- Closes the opening to the service switches in the rear of a robot's painted plastic housing. Opened by hand, without tools, and often.
- Opening: 145 mm wide, from z = 335.5 to an arched top at 490.5 mm above the floor, corners of about 16 mm radius. The housing wall is 3 mm, double-curved, and the hatch must continue its surface.
- Behind the opening a frame gives a 10 mm ledge all round, with a finger recess under the middle of the lower edge.
- The frame has three round cups, 12.2 mm at the bottom and widening by 1 degree a side, each with an 8 × 3 mm magnet in its floor. Seats, in x, y (back from the robot's axis), z: (±59, 138, 349) and (0, 127, 479).
- It must not drop off when the robot is bumped, nor slide on the ledge.
- 200 a year.

A formed sheet could follow the curve, but it couldn't grow the three pegs that have to reach into the cups. The hatch is small enough for a modest mould, so I injection-mould it in ABS and paint it with the housing.

The skin is 3 mm thick and follows the housing's surface. Its edge narrows toward the rear by 1 degree of draft a side, so the outer half of the mould draws off straight that way. The opening is cut straight, so the gap at the painted face isn't even: it grows from about 0.6 mm at the upper sides to 1.4 mm at the lower edge.

The pegs have a radius of 5.8 mm against the cup's 6.1. That 0.3 mm of play centres the hatch within its gap and carries sideways knocks, so the magnets only have to hold it in. Each peg ends in a seat for an 8 × 3 mm magnet, which meets its partner face to face. The pegs are hollow, because solid ones would leave sink marks on the painted face. Their walls can leave them too, and should be no more than about 60% of the skin's 3 mm, or 1.8 mm, where they meet it. A bore that stepped in behind the magnet to stop it would leave about 2.5 mm there, or 83%. So each bore has a radius of 4.3 mm at its mouth and runs to the skin with only half a degree of draft, which leaves walls of 1.6 to 1.8 mm. Three ribs in it, 1 mm wide and 1 mm high, stop the magnet 3 mm in, and glue fills the 0.3 mm round it. Two pegs low and one high can't rock, and fingers in the recess pull between the lower pair.

The part in CadQuery (millimetres):

```python
"""Hatch. Three pegs on its inside locate it in the frame behind the opening, and each holds a magnet"""

import math
import cadquery as cq

WALL = 3
BELL_ROWS = [(189, 238, 238, 2.6, 0), (229, 214, 214, 2.6, 0), (269, 192, 192, 2.58, 0), (309, 173, 173, 2.5, 0), (349, 156, 156, 2.36, 0), (389, 144, 144, 2.18, 0),
             (429, 137, 137, 2.04, 0), (469, 136, 136, 2, 0), (509, 136, 136, 2, 0), (549, 136, 136, 2, 0), (589, 136, 136, 2, 0)]
HATCH_W = 144
HATCH_Z = 336
HATCH_EAVES = 470
HATCH_TOP = 490
HATCH_R = 16
HATCH_DRAFT_Y = 110
DRAFT = 1
HATCH_MAGNET = (8, 3)
HATCH_PEGS = [(59, 138, 349), (-59, 138, 349), (0, 127, 479)]
PEG_R = 5.8
RIB = 1  # width and height of the ribs in a peg's bore
REAR = 1
UP = (0, 0, 1)
BACK = (0, 1, 0)


def sin(degrees):
    return math.sin(math.radians(degrees))


def cos(degrees):
    return math.cos(math.radians(degrees))


def tan(degrees):
    return math.tan(math.radians(degrees))


def half_curve(row, side):
    """Half of a section, from +x round the front or rear to -x. Full sections lean in a little from the seam, for draft."""
    z, a, b, n, slope = row
    lean = 0.06 * (n - 2) * b
    points = []
    for k in range(17):
        c, s = cos(k * 180 / 16), abs(sin(k * 180 / 16))
        r = (abs(c) ** n + s ** n) ** (-1 / n)
        y = side * b * r * s
        points.append(cq.Vector((a - lean * r * s) * r * c, y, z + slope * y))
    ways = [cq.Vector(-lean, way * side * b, way * side * b * slope) * (math.pi / 16) for way in (1, -1)]
    return cq.Edge.makeSpline(points, tangents=ways, parameters=list(range(17)), scale=False)


def half_section(row, side, past):
    """The half section, closed a distance past the seam."""
    z, a, _, _, slope = row
    y = -side * past
    corners = [cq.Vector(*p) for p in [(-a, 0, z), (-a - past * tan(3), y, z + slope * y), (a + past * tan(3), y, z + slope * y), (a, 0, z)]]
    return cq.Wire.assembleEdges([half_curve(row, side), *(cq.Edge.makeLine(p, q) for p, q in zip(corners, corners[1:]))])


def fuller(n, a, wall):
    """The fullness of a section's inside, so that its wall is as thick in the corners as at the sides."""
    return n + 2 * wall / a * n * n * (1 - 2 ** (1 / n - 0.5))


def inside(rows, wall):
    """The rows of the room behind a wall."""
    out = []
    for k, (z, a, b, n, slope) in enumerate(rows):
        p, q = rows[max(k - 1, 0)], rows[min(k + 1, len(rows) - 1)]
        across, deep = (wall * math.hypot(1, (q[i] - p[i]) / (q[0] - p[0])) for i in (1, 2))
        out.append((z, a - across, b - deep, fuller(n, a, wall), slope))
    return out


def bell_body(side, wall=0):
    rows = inside(BELL_ROWS, wall)
    return cq.Workplane(obj=cq.Solid.makeLoft([half_section(row, side, 10 + wall) for row in rows]))


def hatch_outline():
    """The hatch seen from behind: round corners and an arched top."""
    half = HATCH_W / 2
    return (
        cq.Sketch()
        .segment((-half, HATCH_EAVES), (-half, HATCH_Z))
        .segment((half, HATCH_Z))
        .segment((half, HATCH_EAVES))
        .arc((half, HATCH_EAVES), (0, HATCH_TOP), (-half, HATCH_EAVES))
        .assemble()
        .vertices()
        .fillet(HATCH_R)
    )


PEG_L = 20

(magnet, seat), lean = HATCH_MAGNET, PEG_L * tan(DRAFT)
r = magnet / 2 + 0.3
peg = (
    cq.Workplane("XZ")
    .polyline([(r, 0), (PEG_R, 0), (PEG_R + lean, PEG_L), (r - lean / 2, PEG_L)])  # half the draft inside keeps the wall thin at the skin
    .close()
    .revolve(360, (0, 0, 0), (0, 1, 0))
)

# three ribs stop the magnet
rib_l = PEG_L - seat
growth = 2 * rib_l * tan(DRAFT / 2)
rib = (
    cq.Workplane("XY", origin=(r - RIB + 0.75 * RIB, 0, seat))
    .rect(1.5 * RIB, RIB)
    .workplane(offset=rib_l)
    .rect(1.5 * RIB + growth, RIB + growth)
    .loft(ruled=True)
)
for k in range(3):
    peg = peg.union(rib.rotate((0, 0, 0), (0, 0, 1), k * 120))

hatch = (
    cq.Workplane(cq.Plane(origin=(0, HATCH_DRAFT_Y, 0), xDir=(-1, 0, 0), normal=BACK))
    .placeSketch(hatch_outline())
    .extrude(60, taper=DRAFT)
    .intersect(bell_body(REAR))
    .cut(bell_body(REAR, WALL))
)

peg_room = bell_body(REAR, WALL / 2)
for p in HATCH_PEGS:
    place = cq.Location(cq.Plane(origin=p, xDir=UP, normal=BACK))
    hatch = hatch.union(cq.Workplane(obj=peg.val().moved(place)).intersect(peg_room))

result = hatch
```
